We need the first gear of a toy-sized drive, the one on the motor's shaft. It turns an acetal crown wheel of 24 teeth, module 0.5 and 20 degrees pressure angle, and must reduce the speed by 2.67.

Take the motor's front face as datum. The shaft is 2 mm thick and ends 9.5 mm out. A straight knurl, 2.1 mm over its ridges, runs from 5.5 to 9 mm. The crown's teeth lie between 7.9 and 9.1 mm. Their tips are 1.95 mm from the shaft's axis and the floor between them 3.1 mm. Nearer the motor than 5.9 mm, the case leaves 3.4 mm on each side of the axis.

The motor runs at 11,500 rpm and gives about 0.003 N m when it is held. The gear must not slip then. It runs in grease. The yearly need is 12,000.

A ratio of 2.67 against 24 teeth means 9 teeth. So few would be badly undercut, and a standard root would leave only 0.65 mm over the shaft's bore. I shift the profile outward by 0.3 module, which thickens the tooth foot and brings that wall to 0.8 mm. The tips reach 2.85 mm from the axis and clear the crown's floor by 0.25 mm.

Held, the motor loads a tooth with 0.003 / 0.00225 = 1.3 N. Over the crown's 1.2 mm face that is roughly 9 MPa at the root, which nylon carries. PA6 also runs well against the acetal crown, and injection moulding gives these small teeth without cutting.

The bore is 1.95 mm, so the knurl's ridges bite in by 0.15 mm on diameter and stop it from slipping. A lead-in on the motor side starts the press straight. The gear is 4.5 mm long and covers both the knurl and the crown's teeth.

CAD program (OpenSCAD, mm):

```openscad
// Motor pinion. Its origin is the middle of its far end, 9.7 mm from the motor's front face; z runs toward the motor.

$fn = 96;

LEAD_IN = 0.3;
PINION_BORE = 1.95;
MODULE = 0.5;
PRESSURE_ANGLE = 20;
BACKLASH = 0.05;
SHIFT = 0.3;
Z_MOTOR = 9;
Z_PINION = 12;
MOTOR_PINION_L = 4.5;
FLANK_STEPS = 12;
eps = 0.01;

function polar(radius, angle, centre = [0, 0]) = centre + radius * [cos(angle), sin(angle)];

// The centre of the circle through three points.
function circle_centre(a, b, c) =
    let (d = 2 * (a.x * (b.y - c.y) + b.x * (c.y - a.y) + c.x * (a.y - b.y)))
    [a * a * (b.y - c.y) + b * b * (c.y - a.y) + c * c * (a.y - b.y),
     a * a * (c.x - b.x) + b * b * (a.x - c.x) + c * c * (b.x - a.x)] / d;

// Points along the shallow arc from p[0] through p[1] to p[2].
function arc(p) =
    let (
        centre = circle_centre(p[0], p[1], p[2]),
        from = p[0] - centre,
        to = p[2] - centre,
        begin = atan2(from.y, from.x),
        sweep = (atan2(to.y, to.x) - begin + 540) % 360 - 180
    )
    [for (i = [0:FLANK_STEPS]) polar(norm(from), begin + sweep * i / FLANK_STEPS, centre)];

// The outline of an involute spur gear, its first tooth on x.
module teeth(count, shift = 0) {
    alpha = PRESSURE_ANGLE;
    pitch_r = MODULE * count / 2;
    base = pitch_r * cos(alpha);
    root = pitch_r - MODULE * (1.25 - shift);
    tip = pitch_r + MODULE * (1 + shift) - (count < Z_PINION ? 0.05 : 0);
    thickness = MODULE * (PI / 2 + 2 * shift * tan(alpha)) - BACKLASH;

    function half(r) =
        let (angle = acos(min(base / r, 1)))
        (thickness / (2 * pitch_r) + tan(alpha) - tan(angle)) * 180 / PI - alpha + angle;

    start = max(base, root);
    flank = [start, start + 0.4 * (tip - start), tip];

    polygon([
        for (k = [0:count - 1])
            let (
                middle = k * 360 / count,
                following = (k + 1) * 360 / count,
                rising = [for (r = flank) polar(r, middle - half(r))],
                falling = [for (i = [2:-1:0]) polar(flank[i], middle + half(flank[i]))],
                floor_points = root < start
                    ? [polar(root, middle + half(start)), polar(root, following - half(start))]
                    : []
            )
            each concat(arc(rising), arc(falling), floor_points)
    ]);
}

// The bore, with its lead-in at the motor's end.
module bore() {
    r = PINION_BORE / 2;
    rotate_extrude()
        polygon([
            [0, -eps],
            [r, -eps],
            [r, MOTOR_PINION_L - LEAD_IN],
            [r + 0.2, MOTOR_PINION_L],
            [r + 0.2, MOTOR_PINION_L + eps],
            [0, MOTOR_PINION_L + eps]
        ]);
}

module pinion() {
    difference() {
        linear_extrude(MOTOR_PINION_L) teeth(Z_MOTOR, SHIFT);
        bore();
    }
}

pinion();
```
